- Turns at 2,800 rpm in a bath of water or glycol, -10 to +80 °C, and must give at least 250 mbar against a closed outlet. The outlet lies 80 mm above the liquid.
- Datum: the shoulder at the lower end of an 8 mm shaft, which hangs down.
- Below the shoulder the shaft has a nose 5.85 mm across and 7.5 mm long, with one flat 2.42 mm from the axis and an M3 thread in its end. A 9 mm washer and a screw go there.
- Chamber: 65 mm across, its roof 1 mm above the shoulder and its floor 13 mm below, with a 22 mm inlet in the floor.
- The shaft passes the roof through a plain 10 mm hole without a seal.
- Torque: 0.2 N·m at most.
- Yearly need: 1,500.

Pressure at no flow follows tip speed. At 54 mm diameter the tips run at 7.9 m/s, and ½ρu² gives 313 mbar. Lifting the liquid 80 mm takes 8 mbar of that, which still leaves a margin over 250 mbar.

Six straight blades, 12 mm high, hang from a 26 mm disc and leave 1 mm to the chamber's floor and roof. There is no full shroud: the blades also sweep under the roof, so pressure stays low at the open shaft hole.

PPS with 40% glass stays stiff in hot glycol. Disc and blades are all 2.5 mm thick to cool evenly, and the blades taper 1° downward, so a plain two-part mould will do.

The 6 mm bore has a flat that takes the torque. The hub is 8 mm long, 0.5 mm longer than the nose, so washer and screw clamp it against the shoulder.

The model, in CadQuery:

```python
"""Impeller. The blades hang down from z = 0. It is open on both sides, so that the casing's shaft hole sees no pressure."""

import math

import cadquery as cq

WALL = 2.5
IMPELLER_D, IMPELLER_TOP, HUB_L, BLADES = 54, 13, 8, 6  # about 310 mbar shut off at 2800 rpm
NOSE_D = 6
NOSE_FLAT = 2.5


def turned(profile):
    """Revolves a run of (diameter, z), closed along the axis."""
    points = [(0, profile[0][1]), *[(d / 2, z) for d, z in profile], (0, profile[-1][1])]
    return cq.Workplane("XZ").polyline(points).close().revolve(360, (0, 0), (0, 1))


def flatted(d, flat, z0, z1):
    """A round with one flat toward +x."""
    y = math.sqrt((d / 2) ** 2 - flat**2)
    return (
        cq.Workplane("XY", origin=(0, 0, z0))
        .moveTo(flat, y)
        .threePointArc((-d / 2, 0), (flat, -y))
        .close()
        .extrude(z1 - z0)
    )


def blades(height, taper=0):
    """The ring of blades, downward from the underside of the disc."""
    return (
        cq.Workplane(cq.Plane(origin=(0, 0, -WALL), xDir=(1, 0, 0), normal=(0, 0, -1)))
        .polarArray(IMPELLER_D / 2 - 10, 0, 360, BLADES)
        .slot2D(20, WALL)
        .extrude(height, taper=taper)
    )


result = (
    cq.Workplane("XY")
    .circle(26 / 2)
    .extrude(-WALL)
    .union(turned([(11, -HUB_L), (11.4, -WALL)]))
    .union(blades(IMPELLER_TOP - WALL - 1, taper=1))
    .union(blades(-WALL))
    .cut(flatted(NOSE_D, NOSE_FLAT, -HUB_L, 0))
)
```
